A robot's hand pitches on its forearm. This piece takes the pitch reducer's torque and passes it to the hand's main housing.

Origin at the wrist centre, x toward the tool, y along the pitch axis:
- Reducer: fixed case, 102 mm in diameter, from y = 32 to 63.5; the heads of its sixteen M4 screws, on a 93 mm circle, stand out to y = 67.5. The turning output faces outward at y = 70: 78 mm register, twelve M5 threads on 56 mm.
- Main housing: joint face at y = 44, M6 threads at (x, z) = (66, 0), (80, ±21), (87, 0), 5 mm dowels at (73, ±11). On the far side of the forearm it runs on a ball bearing of its own on the pitch axis, from y = −35 to −42.
- Zeroing cartridge: M8 thread at x = −66, z = 0, seated at y = 52, pointing inward.
- Nothing beyond y = 85, screw heads included; the hand goes through narrow doors.
- 150 N m peak, with 20 kg carried 120 mm ahead of a flange at x = 153.
- Wiped down, 5 to 55 °C; 400 a year.

The reducer's case stands still while this part turns round it, so the cheek is a cup over the case with an extension forward to the main housing. I sand-cast it in A356 over one core and mill it from both sides.

The cup is bored to 105 mm, 1.5 mm clear of the case all round. Its outline is 57 mm in radius there, so the wall is about 4.5 mm at the mouth and, with the draft outside, 4 mm at the floor. The outline narrows to 44 mm radius round the housing's screws. The end is 8 mm thick over the output, with a 78 mm register 2 mm deep to centre it. Round the register the floor is at y = 68, 0.5 mm clear of the heads of the case's screws.

The outer face is at y = 78. The M5 heads sit in 2 mm seats and end at y = 81, inside the limit. The M6 heads are sunk 10 mm and still clamp 24 mm of metal. The housing's own bearing keeps it on the pitch axis, so the joint could slip only round that axis, 78 mm away: at 150 N m it carries about 1.9 kN. Four M6 screws at 9 kN each hold 5.4 kN by friction, at a coefficient of 0.15. The dowels slide into their holes and only locate.

A small ear on the tail, 8 mm thick, holds the zeroing cartridge.

The model, in FreeCAD:

```python
"""Swivel cheek."""

import math
import FreeCAD as App
import Part
from FreeCAD import Vector

PY = Vector(0, 1, 0)
NY = Vector(0, -1, 0)
PZ = Vector(0, 0, 1)
ORIGIN = Vector(0, 0, 0)
DRAFT = 1.5  # degrees, on cast walls
LID_STOCK = 2  # on cast faces that are machined: of small lids and cheeks
LEAD = 0.5  # lead-in chamfer of seats and spigots
DOWEL_SLIP = 5.05  # slides onto the 5 mm dowels
CLEAR = {5: 5.5, 6: 6.6}  # ISO 273
ZERO_REACH = 18  # from the seat of a zeroing cartridge to the notched pad on the next link


def polar(radius, angle):
    return radius * math.cos(math.radians(angle)), radius * math.sin(math.radians(angle))


def egg(u0, r0, u1, r1, y, height, draft):
    """Two circles on the first axis, and the tangents between them, raised along Y with draft."""
    a = math.degrees(math.acos((r0 - r1) / (u1 - u0)))
    inset = height * math.tan(math.radians(draft))

    def section(u, r):
        corners = [(0, y), (r, y), (r - inset, y + height), (0, y + height)]
        points = []
        for radius, level in corners:
            p, q = polar(radius, a)
            points.append(Vector(u + p, level, q))
        return Part.Face(Part.makePolygon(points + points[:1]))

    (p, q), (s, t) = polar(r0, a), polar(r1, a)
    end0 = section(u0, r0).revolve(Vector(u0, 0, 0), NY, 360 - 2 * a)
    end1 = section(u1, r1).revolve(Vector(u1, 0, 0), PY, 2 * a)
    side = section(u0, r0).extrude(Vector(u1 + s - u0 - p, 0, t - q))
    return end0.multiFuse([end1, side, side.mirror(ORIGIN, PZ)]).removeSplitter()


def turned(profile, at, way):
    """Revolves corners (diameter, height) about an axis."""
    points = [Vector(d / 2, 0, h) for d, h in profile]
    solid = Part.Face(Part.makePolygon(points + points[:1])).revolve(ORIGIN, PZ, 360)
    solid.Placement = App.Placement(at, App.Rotation(PZ, way))
    return solid


def through_holes(spots, d, depth, seat):
    """Holes down from points on a face that looks along Y. A seat (diameter, height) is cleared above each."""
    profile = [(0, seat[1]), seat, (seat[0], 0), (d, 0), (d, -depth), (0, -depth)]
    return [turned(profile, at, PY) for at in spots]


def dowel_holes(spots, d, depth):
    """Reamed holes from points on a face that looks along -Y."""
    drill, drilled = d - 0.2, depth + 1
    point = drill / 2 * math.tan(math.radians(20))
    profile = [(0, 1), (d, 1), (d, -depth), (drill, -depth), (drill, -drilled), (0, -drilled - point)]
    return [turned(profile, at, NY) for at in spots]


# The output face of the A5 gear
A5_CASE, A5_SEAT = 102, 38
A5_OUTPUT, A5_OUTPUT_PCD, A5_OUTPUT_SCREWS = 78, 56, 12
A5_NOTCH = Vector(-66, 34, 0)
HEAD_HALF = 32
WRIST_HALF = 78
A5_FACE = HEAD_HALF + A5_SEAT
BRIDGE_TOP = 44
CHEEK_SPOTS, CHEEK_PINS = [(66, 0), (80, -21), (80, 21), (87, 0)], [(73, -11), (73, 11)]
CHEEK, CHEEK_EDGE = (0, 57, 68, 44), 6
CHEEK_ROOM, CHEEK_FLOOR = A5_CASE + 3, A5_FACE - 2
A5_ZERO = A5_NOTCH + Vector(0, ZERO_REACH, 0)  # in an ear on the cheek's tail
A5_ZERO_DEPTH = A5_ZERO.y - BRIDGE_TOP

# Casting
parting = BRIDGE_TOP - LID_STOCK
cheek = egg(*CHEEK, parting, WRIST_HALF - parting, 1)
cheek = cheek.makeFillet(CHEEK_EDGE, [e for e in cheek.Edges if e.CenterOfMass.y > WRIST_HALF - 0.01])
ear = egg(A5_NOTCH.x, 11, -50, 11, parting, A5_ZERO_DEPTH + 2 * LID_STOCK, DRAFT)
cheek = cheek.fuse(ear).removeSplitter()

# inner face
length, width = 194, 2 * CHEEK[1] + 2
cheek = cheek.cut(Part.makeBox(length, LID_STOCK, width, Vector(17 - length / 2, parting, -width / 2)))

# room for the reducer
cheek = cheek.cut(Part.makeCylinder(CHEEK_ROOM / 2, CHEEK_FLOOR - BRIDGE_TOP, Vector(0, BRIDGE_TOP, 0), PY))

# A5 output register
register = [(0, 0), (A5_OUTPUT, 0), (A5_OUTPUT, 2 - LEAD), (A5_OUTPUT + 2 * LEAD, 2), (0, 2)]
cheek = cheek.cut(turned(register, Vector(0, A5_FACE, 0), NY))

# dowels
holes = dowel_holes([Vector(x, BRIDGE_TOP, z) for x, z in CHEEK_PINS], DOWEL_SLIP, 7)

# A5 output screws
output_spots = []
for k in range(A5_OUTPUT_SCREWS):
    x, z = polar(A5_OUTPUT_PCD / 2, (k + 0.5) * 360 / A5_OUTPUT_SCREWS)
    output_spots.append(Vector(x, WRIST_HALF - 2, z))
holes += through_holes(output_spots, CLEAR[5], WRIST_HALF - 2 - A5_FACE, (10, 2))

# bridge screws
bridge_spots = [Vector(x, WRIST_HALF - 10, z) for x, z in CHEEK_SPOTS]
holes += through_holes(bridge_spots, CLEAR[6], WRIST_HALF - 10 - BRIDGE_TOP, (11, 10))

# zeroing cartridge
holes += through_holes([A5_ZERO], 8, A5_ZERO_DEPTH, (17, LID_STOCK))

for hole in holes:
    cheek = cheek.cut(hole)

result = cheek.removeSplitter()
Part.show(result)
```
